Each side of a robot's wrist has a belt drive under a long cast cover. The seal under the cover keeps dust and splashes off the belt, to IP54. The two joint faces are mirror images, and one part should serve both.

From the wrist axis, in mm, with x pointing to the tool:

- The cover's rim is a D: a half circle of radius 60 about the axis, then straight sides to a square end at x = −278 with corners rounded to 16.
- A bore of 101 diameter about the axis must stay open.
- The motor bay behind it reaches x = −266 and y = ±48.
- M4 screws at x = −254, −163 and −72, y = ±54.5, and two on a radius of 55 at ±45°.
- Fitted height 0.85.

1,000 a year.

One part can serve both sides if it is symmetrical about its long axis. The outline and the screw pattern both allow that, so the gasket is a flat D-shaped frame that fits either way up.

The outside follows the cover's rim. The inside starts at a radius of 50.5 mm, exactly the edge of the 101 mm bore, and the straight sides keep the same 9.5 mm width. At the square end the frame is 12 mm wide and stops at the edge of the motor bay.

The eight holes are 4.5 mm. The least rubber is 1.75 mm, on the inner side of the six screws along the straights; outside them, toward the weather, 3.25 mm remains.

It is die cut from 1 mm NBR, which gives up 15% when fitted and tolerates grease.

CAD program (build123d, mm):

```python
"""Cover gasket."""

import math
from build123d import *

CLEAR = {3: 3.4, 4: 4.5, 5: 5.5, 6: 6.6, 8: 9, 10: 11, 12: 13.5, 16: 18}
GASKET_T = 1


def polar(r, angle):
    return r * math.cos(math.radians(angle)), r * math.sin(math.radians(angle))


FORK_R = 60
BAY_X0 = -266
COVER_X0 = -278
COVER_SCREWS = [(x, s * 54.5) for x in (-254, -163, -72) for s in (1, -1)] + [polar(55, 45), polar(55, -45)]
GASKET_OUT, GASKET_IN = (FORK_R, COVER_X0, 16), (FORK_R - 9.5, BAY_X0, 8)
CUT = Mode.SUBTRACT


def d_outline(r, x0, corner):
    """A D: round about the wrist axis, square at x0."""
    with BuildSketch() as sketch:
        with BuildLine():
            Polyline((0, r), (x0, r), (x0, -r), (0, -r))
            ThreePointArc((0, -r), (r, 0), (0, r))
        make_face()
        fillet(sketch.vertices().group_by(Axis.X)[0], corner)
    return sketch.sketch


outside = d_outline(*GASKET_OUT)
inside = d_outline(*GASKET_IN)
screws = COVER_SCREWS
m = 4

with BuildPart() as rubber:
    extrude(outside, GASKET_T)
    extrude(inside, GASKET_T, mode=CUT)
    with Locations(*screws):
        Hole(CLEAR[m] / 2)

result = rubber.part
```
